- Keeps fingers and cloth out of the closing gap between a shoulder hub and an arm unit.
- Datum: its pivot on the hub; x toward the arm unit, y outward.
- Pivot: a 4.5 mm spacer on each side of the 17 mm wide hub, reaching 16.5 mm from the middle.
- Arm unit: 28 mm thick, with a track in each face. A 2.5 mm pin at (98, 0) slides in each track as the arm lifts.
- A 0.8 mm steel clip wraps the far end. It shares those pins and two more a side, at (88, 20) and (88, 5).
- Near the upper stop the front edge of a 12.5 mm button cap reaches about (11, 16).
- Load: knocks and a hand's grip, 100 N.
- Sweat, 5 to 40 °C. Make 1,600 a year.

The gap changes with every lift, so the guard is a hood that spans from hub to arm unit and slides along it. It needs a crown and two cheeks in one light piece, and 1,600 a year pays for a mould. PC-ABS takes knocks.

The wall is 1.5 mm, but the crown thins to 1.35 mm at its sloping end near the hub. The cheeks are 28.6 mm apart inside at the crown, 0.3 mm clear of the arm unit on each side, and open by 0.6° each so that the hood leaves its core. Crown and cheeks meet with a 0.75 mm radius inside and 1.2 mm outside, since a knock bends them there.

The crown rises to y 30.5, while the cheeks hang to y −25 near the hub, where the gap opens widest. Within 13 mm of the pivot the crown is cut away, or it would strike the button cap near the upper stop. This leaves a mouth about 16 mm by 28.6 mm between the crown's edge and the hub's nose, and a finger fits in. A strip of 25 mm polyester webbing closes it, held at both ends, since a flap with a free end would bend aside for a finger. Two 3 mm blind rivets with washers hold it under the crown. Its other end is slit 17.6 mm wide to straddle the hub, and each of the two legs is sewn into a loop round a spacer. So the strip turns about the pivot and needs the same length at every lift: 20.4 mm from the crown's edge to the pivot, of which it has 22 mm. The slit ends 6.5 mm from the pivot, and the hub reaches at least 3.5 mm, so with the 1.6 mm of slack at most 4.6 mm stay open there, and 4.2 mm beside the strip. That is too little for a 12 mm finger, and the first guard is tried with one at every lift.

The strip doesn't cure the nip at the cap: near the upper stop the crown's edge closes to under 4 mm from it, where a finger needs 25 mm. No guard within this brief gives that room. Cut back so far, the crown would end at x 35, and a strip drawn from there to the pivot would pass 7 mm from the cap and nip the finger itself. Nor can the button move back on the hub, as the socket of the shoulder link stands right behind it. The lead engineer must choose: either the release leaves the hub's top and all else there keeps 25 mm from the crown's edge, or the arm is stopped below level, which gives up overhead work. The guard isn't made until that is settled.
 The pivot holes are 4.6 mm and turn on the spacers. The six pin holes are reamed through guard and clip together, so that they line up.

CAD program (FreeCAD, mm):

```python
"""Guard."""

import math

import FreeCAD as App
import Part
from FreeCAD import Vector

PLAY = 0.1
GUARD_L = 98
TRACK_PIN_D = 2.5
GUARD_W, GUARD_WALL, GUARD_DRAFT, GUARD_OPEN = 31.6, 1.5, 0.6, 13
GUARD_EDGE, GUARD_ROOT_R = 1.2, GUARD_WALL / 2  # crown to cheek
GUARD_CROWN = [(5, 13), (44, 25), (83, 30), (100, 28.5)]
GUARD_SKIRT = [(102.5, 1), (100, -6), (12, -25), (-2, -16), (-6, 2)]
GUARD_SPACER = (4.5, 3.2, 8)  # diameter, bore and length
CLIP_RIVETS = [(88, 20), (88, 5)]
STRIP_RIVETS, STRIP_HOLE = [(19, 22, -8), (19, 22, 8)], 3.1  # they hold the webbing strip under the crown; each hole is drilled from just above it
CROWN_IN = Vector(0.38, -0.92, 0)  # square into the crown at those rivets
Z = Vector(0, 0, 1)


def tan(angle):
    return math.tan(math.radians(angle))


def bore(at, way, d, depth):
    return Part.makeCylinder(d / 2, depth, Vector(*at), way)


def tangent_arc(start, end, tangent):
    """The arc in XY between two points that leaves the first along the tangent."""
    normal = Vector(-tangent.y, tangent.x, 0).normalize()
    chord = end - start
    radius = chord.dot(chord) / (2 * chord.dot(normal))
    centre = start + normal * radius
    middle = centre + ((start + end) * 0.5 - centre).normalize() * abs(radius)
    return Part.Arc(start, middle, end).toShape()


def guard_body(inset):
    """The hood's outside, or with an inset the room under it."""
    top, depth = GUARD_CROWN[2][1], 60
    crown = [Vector(x, y - inset, -GUARD_W) for x, y in GUARD_CROWN]
    slope = crown[3] - crown[2]
    front = crown[3] + slope if inset else crown[3]
    skirt = [(front.x, -30), (-12, -30), (-12, crown[0].y)] if inset else GUARD_SKIRT
    outline = Part.makePolygon([crown[2], front, *(Vector(x, y, -GUARD_W) for x, y in skirt), crown[0]])
    profile = Part.Wire([*outline.Edges, tangent_arc(crown[2], crown[0], slope * -1)])
    body = Part.Face(profile).extrude(Z * (2 * GUARD_W))
    if not inset:
        body = body.makeFillet(5, [e for e in body.Edges if e.BoundBox.ZLength > GUARD_W and e.CenterOfMass.y < GUARD_CROWN[0][1] - 1])

    half = GUARD_W / 2 - inset
    foot = half + depth * tan(GUARD_DRAFT)
    section = [(top + 2, -half), (top + 2, half), (top - depth, foot), (top - depth, -foot), (top + 2, -half)]
    cheeks = Part.Face(Part.makePolygon([Vector(-2 * GUARD_L, y, z) for y, z in section]))
    body = body.common(cheeks.extrude(Vector(4 * GUARD_L, 0, 0)))
    edges = [e for e in body.Edges if abs(e.CenterOfMass.z) > 10 and e.CenterOfMass.y > 20]
    return body.makeFillet(GUARD_ROOT_R if inset else GUARD_EDGE, edges)


GUARD_HOLES = [((0, 0), GUARD_SPACER[0] + PLAY)] + [(at, TRACK_PIN_D) for at in [(GUARD_L, 0), *CLIP_RIVETS]]


def guard_hood():
    inside = GUARD_W / 2 - GUARD_WALL
    opening = Part.makeBox(2 * GUARD_OPEN, GUARD_CROWN[2][1], 2 * inside, Vector(-GUARD_OPEN, 0, -inside))
    return guard_body(0).cut(guard_body(GUARD_WALL)).cut(opening)


guard = guard_hood()
for at, d in GUARD_HOLES:
    guard = guard.cut(bore((*at, GUARD_W), Z * -1, d, 2 * GUARD_W))
for at in STRIP_RIVETS:
    guard = guard.cut(bore(at, CROWN_IN, STRIP_HOLE, 5))

result = guard
Part.show(result)
```
